Behind the door opening of a 2 mm cabinet cover, a frame carries the door's gasket. This is its upright member on the hinge side. Take the cover's back as datum. The opening is 648 mm high; the frame leaves 622 clear and stands 13 inside the opening's edge. The gasket is 13 wide and 6 thick and should be squeezed by about a third, and the shut door's inner face lies on the datum. Inside the cabinet, a safety plate lies 39 behind the datum, with a raised field at 29.5. No 12 mm finger may pass between frame and plate. The corners meet the other members at 45°. Volume is 3,000 a year.

One folded strip can do three jobs: weld to the cover, carry the gasket and close off the gap behind. It is 1.5 mm steel, cut by laser and formed on the brake, then coated with the cover.

A land 15 wide lies flat on the cover's back for spot welds. A joggle at 20° then drops the sheet by 4, and ends 1 outside the opening's edge so that the gasket lies on a flat ledge. With the door on the datum, 6 of foam is left 4, a squeeze of 33%.

At the clear edge the strip turns back to a depth of 28. That stays 1.5 short of the raised field's height and leaves 11 over the flat plate, too little for the finger.

The ends are mitred for a seam weld. On the sloping joggle the cut stays square to the sheet, and a small notch clears the bend at each corner.

The model, in OpenSCAD:

```openscad
// Frame hinge side.

$fn = 96;

SHEET = 1.5;
OPENING_H = 648;
LEDGE = 13;
JOGGLE = 4;
JOGGLE_ANGLE = 20;
FRAME_W = 40;
CLEAR_H = OPENING_H - 2 * LEDGE;
FRAME_SIDE_DEPTH = 28;
SIDES = [1, -1];
eps = 0.01;

function heading(a, b) = atan2(b[1] - a[1], b[0] - a[0]);
function run(rise, angle) = rise / tan(angle);
function left(way) = [-sin(way), cos(way)];
function reversed(list) = [for (i = [len(list) - 1:-1:0]) list[i]];

// One face of a folded sheet, at the distance d to the left of the points, with its bends as arcs.
function face(points, t, r, d) =
    let (last = len(points) - 1)
    [
        points[0] + d * left(heading(points[0], points[1])),
        for (i = [1:last - 1])
            let (
                way = heading(points[i - 1], points[i]),
                bend = (heading(points[i], points[i + 1]) - way + 540) % 360 - 180,
                radius = bend > 0 ? r + t : -r,
                centre = points[i] + radius / cos(bend / 2) * left(way + bend / 2),
                steps = ceil(abs(bend) / 360 * $fn)
            )
            for (k = [0:steps])
                centre - (radius - d) * left(way + bend * k / steps),
        points[last] + d * left(heading(points[last - 1], points[last]))
    ];

// The section of a folded sheet: points are the corners of one face, the metal lies to their left, r is the inner radius.
module folded(points, t, r) {
    polygon(concat(face(points, t, r, 0), reversed(face(points, t, r, t))));
}

FRAME_KNEE = LEDGE + 1;
JOGGLE_RUN = run(JOGGLE, JOGGLE_ANGLE);

function frame_section(depth) = [
    [FRAME_W, 0],
    [FRAME_KNEE + JOGGLE_RUN, 0],
    [FRAME_KNEE, -JOGGLE],
    [0, -JOGGLE],
    [0, -depth]
];

// A mitred strip of the door frame, along x; y runs outward from the clear opening, z = 0 is the cover's back.
module frame_strip(length, depth) {
    half = length / 2;
    bend = 2 * SHEET;
    edge = [
        [half - 0.2, -eps],
        [half - 0.2, bend],
        [half + bend, bend],
        [half + FRAME_W + eps, FRAME_W + eps]
    ];
    toe = half + FRAME_KNEE;
    slope = norm([JOGGLE, JOGGLE_RUN]);

    difference() {
        intersection() {
            rotate([90, 0, 90])
                linear_extrude(height = 2 * (half + FRAME_W + 1), center = true)
                    folded(frame_section(depth), SHEET, SHEET);
            translate([0, 0, -depth - eps])
                linear_extrude(height = depth + 2 * eps)
                    polygon(concat(edge, [for (p = reversed(edge)) [-p[0], p[1]]]));
        }
        for (side = SIDES)  // on the joggle too, the mitre is square to the sheet
            translate([0, FRAME_KNEE, -JOGGLE])
                rotate([JOGGLE_ANGLE, 0, 0])
                    linear_extrude(height = 2 * bend, center = true)
                        polygon([
                            [side * toe, 0],
                            [side * (toe + JOGGLE_RUN), slope],
                            [side * (half + FRAME_W), slope],
                            [side * (half + FRAME_W), 0]
                        ]);
    }
}

frame_strip(CLEAR_H, FRAME_SIDE_DEPTH);
```
